An infrared hand sensor sits in the arch of a black kitchen tap and needs a cover that also holds its electronics. The arch is a 30 mm tube with a 1.5 mm wall, bent on a 115 mm radius; on its outer side is an opening with round ends, 39.3 x 12.3 mm, with a flat ledge 0.75 mm wide lying 2.3 mm below the crown. The board is 35 x 8 x 1 mm with round ends; its emitter and receiver are 25.4 mm apart, each inside a rubber collar 7 mm across and 2.5 mm long that must be squeezed by a fifth. Resin is poured over the board's back, and a 1 x 4 mm lead leaves at one end. It runs on in a conduit inside the arch, a brass tube 5 mm across with a 0.3 mm wall, whose mouth lies 22 mm from the opening's middle and 6 mm below the crown. At least 18 mm of the tube's bore must stay free for a hose. Splashes, steam and wiping; 20,000 a year.

The cover must look black and pass infrared, so it is moulded in polycarbonate dyed for that. Pane and cup are one piece, which leaves no joint between the wet outside and the electronics.

The pane is 39 x 12 mm and follows the tube's curve in both directions, so it lies flush. It is 2.3 mm thick at the crown. Its edge lies on the ledge, bedded in silicone, and thins to about 0.3 mm at the corners, where the tube falls away most.

Below it a cup with walls of about 1.1 mm holds the board. A step stops the board 2 mm under the pane, which squeezes the 2.5 mm collars by 20%. They keep light reflected in the pane from reaching the receiver. Behind the board 2.2 mm is left for resin. The step only stops the board from going in too far, and the squeezed collars push it back out with about 24 N: two rings of 19 mm2, at some 0.63 MPa in EPDM of 50 Shore A. A moulded catch would risk cracking so short and stiff a wall as it is stripped from the mould. So two thin pins press the board on the step while it is tacked to the cup's long walls, on both sides of each collar, with a light-curing acrylic gel made for polycarbonate. The dyed cup stops the lamp's light, so the lamp shines in from the open back; the gel sets in seconds, and the pins are gone before the resin is poured. Each of the four tacks is 4 mm long and wets 1 mm of the wall's height. That makes 16 mm2, loaded to 1.5 MPa, where such gels hold 5 MPa or more. The cup ends 7.5 mm below the crown and leaves 21 mm of bore. A 4.4 mm notch in one end lets the lead out. It is open right down to the board's back, 4.4 x 2.2 mm round a 4 x 1 mm lead, and would let the resin out too. So the lead is bedded there in the same gel, which fills the notch up to the cup's rim and is set by the same lamp, from behind and from the end, before the resin is poured. The gel is wiped flush with the cup's end first, as the cup passes the ledge with only 0.1 mm to spare.

The model, in FreeCAD:

```python
"""Sensor window. A flush pane with a rim for the spout's ledge, over a cup that takes the resin."""

import math

import FreeCAD as App
import Part
from FreeCAD import Vector

TUBE_D = 30
BEND_R = 115
WINDOW_L = 39
WINDOW_W = 12
CONDUIT_D = 5
CONDUIT_WALL = 0.3
LEDGE_DEPTH = 2.3
WINDOW_WALL = 1.1
WINDOW_DEPTH = 7.5
BOARD_L = 35
BOARD_W = 8
BOARD_T = 1
BOARD_DEPTH = 4.3
EYE_X = 12.7
EYE_D = 7


def tapered_slot(length, width, z, height, taper):
    """A slot along Y that stands on z and narrows upwards by the taper, in degrees."""
    r1 = width / 2
    r2 = r1 - height * math.tan(math.radians(taper))
    y = (length - width) / 2
    profile = Part.makePolygon([
        Vector(-r1, -y, z),
        Vector(r1, -y, z),
        Vector(r2, -y, z + height),
        Vector(-r2, -y, z + height),
        Vector(-r1, -y, z),
    ])
    middle = Part.Face(profile).extrude(Vector(0, 2 * y, 0))
    end = Part.makeCone(r1, r2, height, Vector(0, y, z), Vector(0, 0, 1), 180)
    other_end = end.rotated(Vector(0, 0, 0), Vector(0, 0, 1), 180)
    return middle.multiFuse([end, other_end]).removeSplitter()


def window_room():
    """Under the pane, the room for the board's parts; behind a step at each end, the room for board and resin."""
    parts_room = tapered_slot(
        2 * EYE_X + EYE_D + 1, BOARD_W + 0.3, -BOARD_DEPTH, BOARD_DEPTH - LEDGE_DEPTH, 0.6
    )
    board_room = tapered_slot(
        BOARD_L + 0.4, BOARD_W + 0.4, -WINDOW_DEPTH, WINDOW_DEPTH - BOARD_DEPTH, 0.6
    )
    return parts_room.fuse(board_room)


centre = Vector(0, 0, -BEND_R - TUBE_D / 2)
section = Part.Circle(centre + Vector(0, BEND_R, 0), Vector(0, 0, 1), TUBE_D / 2)
tube = Part.Face(Part.Wire(section.toShape())).revolve(centre, Vector(1, 0, 0), 360)
pane = tapered_slot(WINDOW_L, WINDOW_W, -LEDGE_DEPTH, LEDGE_DEPTH + 1, 0.6).common(tube)
cup = tapered_slot(
    BOARD_L + 0.3 + 2 * WINDOW_WALL,
    BOARD_W + 0.3 + 2 * WINDOW_WALL,
    -WINDOW_DEPTH,
    WINDOW_DEPTH - LEDGE_DEPTH,
    -0.6,
)
# the lead leaves by a notch that faces the conduit; light-curing gel closes it before the resin is poured
notch_w = CONDUIT_D - 2 * CONDUIT_WALL
notch = Part.makeBox(
    notch_w,
    4 * WINDOW_WALL,
    WINDOW_DEPTH,
    Vector(-notch_w / 2, BOARD_L / 2 - 2 * WINDOW_WALL, -BOARD_DEPTH - BOARD_T - WINDOW_DEPTH),
)

result = pane.fuse(cup).cut(window_room()).cut(notch).removeSplitter()
Part.show(result)
```
